- End cover of a dry electronics housing on a seabed crawler at 100 m depth, so 1 MPa from outside.
- The aluminium tube is 300 outside. Its mouth is bored 270 for a depth of 40. Twelve M6 threads lie on a 285 circle in its end face.
- Outside it takes three sockets M20 × 1.5 with 28 flanges, four M16 × 1.5 with 21 flanges, a G1/4 vacuum plug and a zinc anode on an M6 screw.
- Inside, an electronics tray hangs on three M6 screws: one at mid-width and one 70 to each side, all 22 below the centre. Three M5 earth screws are needed too.
- Opened often for service, by one fitter.
- Eight a year.

Depth pushes the cover onto the tube with 57 kN, so the screws only hold it in air. The plate has to carry the bending. Over the 270 mouth a 20 mm plate sees about 1.24 × (135 / 20)² = 56 MPa. Even tripled at the edge of a port that stays below the 240 MPa yield of 6061-T6.

I turn it from one billet, as a weld could leak or warp the sealing faces. The 298 flange seats on the tube's end. A spigot of 269.9 reaches 35 into the mouth and carries two grooves for 5.33 O-rings, squeezed by about a fifth; if one is nicked, the other still seals. The spigot is hollowed to 234 to save weight.

Large sockets sit in a row near the top, small ones below them, and the vacuum port near the bottom. All holes are drilled in one jig. The tray's and earth holes are blind, so they open no way for water.

The cover is opened often, two squeezed O-rings grip its spigot, and a plain flange, 2 smaller than the tube, would give the fitter no edge to pull on. So two M6 threads go right through the flange, on the 285 circle at the far left and right, midway between screw holes and outside the O-rings. With the vacuum plug out, two M6 × 50 hexagon screws, threaded to the head, jack the cover 30 off the tube's end. That frees both rings and leaves 5 of the spigot in the mouth. A common M6 × 35 cap screw won't do: only 24 of it is threaded, so it would stop after 4. Grease keeps silt out of the two threads at sea.

The model, in CadQuery:

```python
"""Closure. z = 0 is its seat on the tube's end; z points out of the housing, and y is up in service."""

import math
import cadquery as cq

UP = 1
DOWN = -1

COARSE = {3: 0.5, 4: 0.7, 5: 0.8, 6: 1, 8: 1.25, 10: 1.5, 12: 1.75, 16: 2, 20: 2.5}  # ISO 261
CLEAR = {3: 3.2, 4: 4.5, 5: 5.5, 6: 6.6, 8: 9, 10: 11, 12: 13.5, 16: 17.5, 20: 22}
RUN_OUT = 3  # pitches drilled beyond a blind thread
PORT_D = 13.16  # G1/4, ISO 228


def tapped(at, along, d, depth):
    """The cutter of a blind tapped hole: its thread, then its core drill with a 118 degree point."""
    core, point = (d - COARSE[d]) / 2, depth + RUN_OUT * COARSE[d]
    return (
        cq.Workplane(cq.Plane(origin=at, xDir=(1, 0, 0), normal=(0, -along, 0)))
        .polyline([(0, 0), (d / 2, 0), (d / 2, depth), (core, depth), (core, point),
                   (0, point + core / math.tan(math.radians(59)))])
        .close()
        .revolve(360, (0, 0), (0, 1))
    )


def earth_hole(at, along):
    """For an M5 earth screw; its seat is masked and stays bare."""
    return tapped(at, along, 5, 8.5)


def on_circle(diameter, count, first=0):
    turns = [math.radians(first + 360 * k / count) for k in range(count)]
    return [(diameter / 2 * math.cos(a), diameter / 2 * math.sin(a)) for a in turns]


LARGE_THREAD = 20
SMALL_THREAD = 16
HOUSING_D = 300
CLOSURE_BORE = 270
CLOSURE_T = 20
CLOSURE_RING_ATS = (-25, -11)  # two O-rings of 5.33 cord
SPIGOT_END = -35
SPIGOT_R = (CLOSURE_BORE - 0.1) / 2
FLANGE_R = (HOUSING_D - 2) / 2
INNER_R = 234 / 2
LEAD = 1
CLOSURE_SCREWS = on_circle(285, 12, 15)
CLOSURE_JACKS = on_circle(285, 2)  # threads for two screws that push on the tube's end and draw the spigot out
LARGE_PORTS, SMALL_PORTS, VACUUM_PORT = [(x, 70) for x in (-55, 0, 55)], [(x, 20) for x in (-75, 0, 75)], (0, -88)
LEVEL_PORT = (38, 12)  # the fourth small port; a housing that needs only three has a plug here
TRAY_SCREWS = [(x, -22) for x in (-70, 0, 70)]
CLOSURE_ANODE = (0, -42)
CLOSURE_EARTHS = [earth_hole((x, y, 0), UP) for x, y in ((-30, 40), (30, 40), (-30, 5))]  # incoming earth, filter, tray

# the turned piece, with a lead-in on each edge that stands out
piece = (
    cq.Workplane("XZ")
    .polyline([
        (SPIGOT_R - LEAD, SPIGOT_END),
        (SPIGOT_R, SPIGOT_END + LEAD),
        (SPIGOT_R, 0),
        (FLANGE_R - LEAD, 0),
        (FLANGE_R, LEAD),
        (FLANGE_R, CLOSURE_T - LEAD),
        (FLANGE_R - LEAD, CLOSURE_T),
        (0, CLOSURE_T),
        (0, 0),
        (INNER_R, 0),
        (INNER_R, SPIGOT_END + LEAD),
        (INNER_R + LEAD, SPIGOT_END),
    ])
    .close()
    .revolve(360, (0, 0), (0, 1))
)

# O-ring grooves
for z in CLOSURE_RING_ATS:
    piece = piece.cut(
        cq.Workplane("XY", origin=(0, 0, z - 3.15))
        .circle(CLOSURE_BORE / 2 + 5)
        .circle((CLOSURE_BORE - 8.6) / 2)
        .extrude(2 * 3.15)
    )

# through holes
piece = (
    piece.copyWorkplane(cq.Workplane("XY", origin=(0, 0, CLOSURE_T)))
    .pushPoints(CLOSURE_SCREWS).hole(CLEAR[6])
    .pushPoints(CLOSURE_JACKS).hole(6)
    .pushPoints(LARGE_PORTS).hole(LARGE_THREAD)
    .pushPoints([*SMALL_PORTS, LEVEL_PORT]).hole(SMALL_THREAD)
    .pushPoints([VACUUM_PORT]).hole(PORT_D)
)

# blind tapped holes
for cutter in [*(tapped((x, y, 0), UP, 6, 13) for x, y in TRAY_SCREWS),
               tapped((*CLOSURE_ANODE, CLOSURE_T), DOWN, 6, 9), *CLOSURE_EARTHS]:
    piece = piece.cut(cutter)

result = piece
```
